Each corner of our robot has two shock absorbers, one on each side of an aluminium tower, with a single M3 screw through both top eyes. Something must hold each eye away from the tower; that is your part, 200 a year.

Datum: the tower's face, which has a 3.1 mm hole. The eye's steel ball has its near face 12.5 mm out. That face is 4.2 mm across with a 3 mm bore, and the ball's centre is 3.5 mm further. The socket round the ball is 9.2 mm across, set back 1.5 mm from the ball's face, and must stay free to tilt.

At full bump one spring pushes with 130 N across the screw. A bare M3 screw will not stand that at this distance, so your part has to take the bending. Mud and water reach it.

Bending decides the shape. From the ball's centre to the tower is 16 mm, so 130 N makes 2.1 N m at the tower's face. On the root of an M3 screw that would be about 1,600 MPa.

The spacer is therefore 9.5 mm across where it meets the tower. With its 3.2 mm bore that section has 83 mm³, and the stress falls to 25 MPa. The screw only has to keep it from tipping over its edge: 2.1 N m / 4.75 mm = 440 N of pull.

At the other end it narrows over 5 mm to a face 5 mm across, which bears on the ball alone and leaves the socket free. The stress is highest there: 130 N × 3.5 mm / 10 mm³ = 45 MPa. Overall length is the 12.5 mm given. It is turned from 6061-T6, drilled and parted off.

The part in FreeCAD (millimetres):

```python
"""Shock spacer. z = 0 is the narrow end, on the ball; the tower's face is at z = 12.5."""

import FreeCAD as App
import Part
from FreeCAD import Vector

SHOCK_X = 21
BALL_W = 7
TOWER_T = 10


def turned(profile):
    """Revolves points (radius, z) about z."""
    points = [Vector(r, 0, z) for r, z in profile]
    face = Part.Face(Part.makePolygon(points + points[:1]))
    return face.revolve(Vector(0, 0, 0), Vector(0, 0, 1), 360)


SHOCK_SPACER_L = SHOCK_X - BALL_W / 2 - TOWER_T / 2
length = SHOCK_SPACER_L
base_d = 9.5
cone = 5

result = turned([(1.6, 0), (2.5, 0), (base_d / 2, cone), (base_d / 2, length), (1.6, length)])
Part.show(result)
```
